Between two sections of a swimming robot, this arm joins a socket in the front section to the joint shaft of the rear one. It must soften knocks, carry 0.5 N·m and keep water out of the socket.

Origin on the joint axis at the wires' height; x aft, z up.
- Shaft: brass head, 12 mm across, z −4 to 3, on a 7 mm stem going down, with a 3 mm bore. A slot 5 mm wide runs from the head's front to the axis, from z = −2.4 up.
- Socket: opens at x = −22, 18 × 10 mm about z = 0, corners 6 below and 3.5 above. The plug may be 12 mm long.
- Two upright 2 mm pins cross the plug at x = −30, y = ±5.
- The rear section leaves a pocket of radius 13, z −6 to 10, whose cheeks must allow ±60°.
- Six wires, in a bundle 2.2 mm thick, pass from socket to shaft bore.
- 18 a year, in fresh water.

Rubber gives cushioning and sealing in one piece. I mould it round the shaft's head, so the rubber that fills the slot becomes a key and the torque doesn't rest on the bond alone. The price is some wind-up, which I estimate at 8° at the full 0.5 N·m.

The arm is 24 mm wide and 13 mm high. It clears the pocket's floor by 0.5 mm and its roof by 2.5 mm, which leaves room to sag. Its end is a 12 mm radius about the axis, so it turns freely in the pocket.

The plug is 0.1 mm smaller than the socket on every face and slides in. Two beads stand 0.4 mm beyond the socket's walls and do the sealing. Unlike corners allow one way up only. The pin holes are 1.8 mm, so they grip the 2 mm pins.

The wire channel is 2.8 mm and straight, so a slide can core it. It ends in a 3 mm dome that turns the wires down into the bore.

The model, in FreeCAD:

```python
"""Link. Moulded on the shaft's head, whose slot it fills; the origin is where the wire channel meets the axis."""

import math

import FreeCAD as App
import Part
from FreeCAD import Vector

PITCH = 97
BACK = 75
DECK = 40
LEAD_IN = 0.4
STEP_Z = 26
EYE_R, LINK_GAP = 12, 0.5
PLUG_W, PLUG_H, PLUG_L, PLUG_Z, PLUG_PLAY = 18, 10, 11.5, 32, 0.1
PLUG_UPPER_R, PLUG_LOWER_R = 3.5, 6  # unlike corners, so that it fits one way up only
BEAD_H, BEAD_W, BEAD_AT = 0.4, 1, (2, 4.8)
CHANNEL_D = 2.8
STAPLE_D = 2
STAPLE_X = 67
STAPLE_Y = 5
STAPLE_GRIP = 0.2
SHAFT_D = 7
SHAFT_PLAY = 0.01
SHAFT_HEAD_D, SHAFT_HEAD_Z, SHAFT_HEAD_H, SLOT_W, SLOT_Z = 12, 28, 7, 5, 29.6
SHAFT_TOP = SHAFT_HEAD_Z + SHAFT_HEAD_H
BORE_D = 3
SIDES = (-1, 1)


def tongue(radius, length, z, height):
    """A bar from -x to the axis, with a round end about the axis."""
    arc = Part.Arc(Vector(0, -radius, z), Vector(radius, 0, z), Vector(0, radius, z)).toShape()
    sides = Part.makePolygon([
        Vector(0, radius, z),
        Vector(-length, radius, z),
        Vector(-length, -radius, z),
        Vector(0, -radius, z),
    ])
    return Part.Face(Part.Wire([arc] + sides.Edges)).extrude(Vector(0, 0, height))


def plug_section(x, grow=0):
    """The plug's section across the body at x, about z = 0."""
    half_w, half_h = PLUG_W / 2 + grow, PLUG_H / 2 + grow
    lower, upper = PLUG_LOWER_R + grow, PLUG_UPPER_R + grow
    corners = []
    for y_side, z_side, r in ((1, -1, lower), (1, 1, upper), (-1, 1, upper), (-1, -1, lower)):
        y, z = y_side * (half_w - r), z_side * (half_h - r)
        on_side = Vector(x, y_side * half_w, z)
        middle = Vector(x, y + y_side * r * math.sqrt(0.5), z + z_side * r * math.sqrt(0.5))
        on_level = Vector(x, y, z_side * half_h)
        if y_side == z_side:
            corners.append((on_side, middle, on_level))
        else:
            corners.append((on_level, middle, on_side))
    edges = []
    for i, corner in enumerate(corners):
        edges.append(Part.Arc(*corner).toShape())
        edges.append(Part.LineSegment(corner[2], corners[(i + 1) % 4][0]).toShape())
    return Part.Face(Part.Wire(edges))


def wire_slot():
    """From the front of the shaft's head to its axis; the rubber in it is a key."""
    # runs on past the head, into the body of the link
    return tongue(SLOT_W / 2, SHAFT_HEAD_D, SLOT_Z, SHAFT_TOP - SLOT_Z)


def wire_way():
    """Straight along the link into a dome, no wider than the shaft's bore, which steers the wires down into it."""
    channel = Part.makeCylinder(CHANNEL_D / 2, PITCH + PLUG_L - BACK, Vector(0, 0, 0), Vector(-1, 0, 0))
    return domed_bore(PLUG_Z - SLOT_Z).fuse(channel)


def domed_bore(depth):
    """The shaft's bore, from this depth up to a half ball about the origin."""
    bore = Part.makeCylinder(BORE_D / 2, depth, Vector(0, 0, -depth))
    dome = Part.makeSphere(BORE_D / 2, Vector(0, 0, 0), Vector(0, 0, 1), 0, 90, 360)
    return bore.fuse(dome)


def bead(x):
    """A sealing bead round the plug."""
    ring = plug_section(x - BEAD_W / 2, BEAD_H).extrude(Vector(BEAD_W, 0, 0))
    rims = [e for e in ring.Edges if abs(e.CenterOfMass.x - x) > BEAD_W / 4]
    return ring.makeFillet(BEAD_W / 2 - 0.1, rims)


foot, top = STEP_Z + LINK_GAP - PLUG_Z, DECK - LINK_GAP - PLUG_Z
root = BACK - PITCH

link = tongue(EYE_R, -root, foot, top - foot)
link = link.makeFillet(1, [e for e in link.Edges if e.BoundBox.ZLength < 1 and e.CenterOfMass.x > root + 1])

plug = plug_section(root, -PLUG_PLAY).extrude(Vector(-PLUG_L, 0, 0))
plug = plug.makeChamfer(2 * LEAD_IN, [e for e in plug.Edges if e.CenterOfMass.x < root - PLUG_L + 0.01])
link = link.fuse([plug] + [bead(root - at) for at in BEAD_AT]).removeSplitter()

staples = [
    Part.makeCylinder((STAPLE_D - STAPLE_GRIP) / 2, 2 * PLUG_H, Vector(STAPLE_X - PITCH, side * STAPLE_Y, -PLUG_H))
    for side in SIDES
]
head_z = SHAFT_HEAD_Z - PLUG_Z
head = Part.makeCylinder(SHAFT_HEAD_D / 2, SHAFT_HEAD_H, Vector(0, 0, head_z))
shaft = Part.makeCylinder((SHAFT_D - SHAFT_PLAY) / 2, SHAFT_HEAD_H, Vector(0, 0, head_z - SHAFT_HEAD_H))
link = link.cut(staples + [head, shaft])

link = link.fuse(wire_slot().translated(Vector(0, 0, -PLUG_Z))).removeSplitter()
link = link.cut(wire_way()).removeSplitter()

result = link
Part.show(result)
```
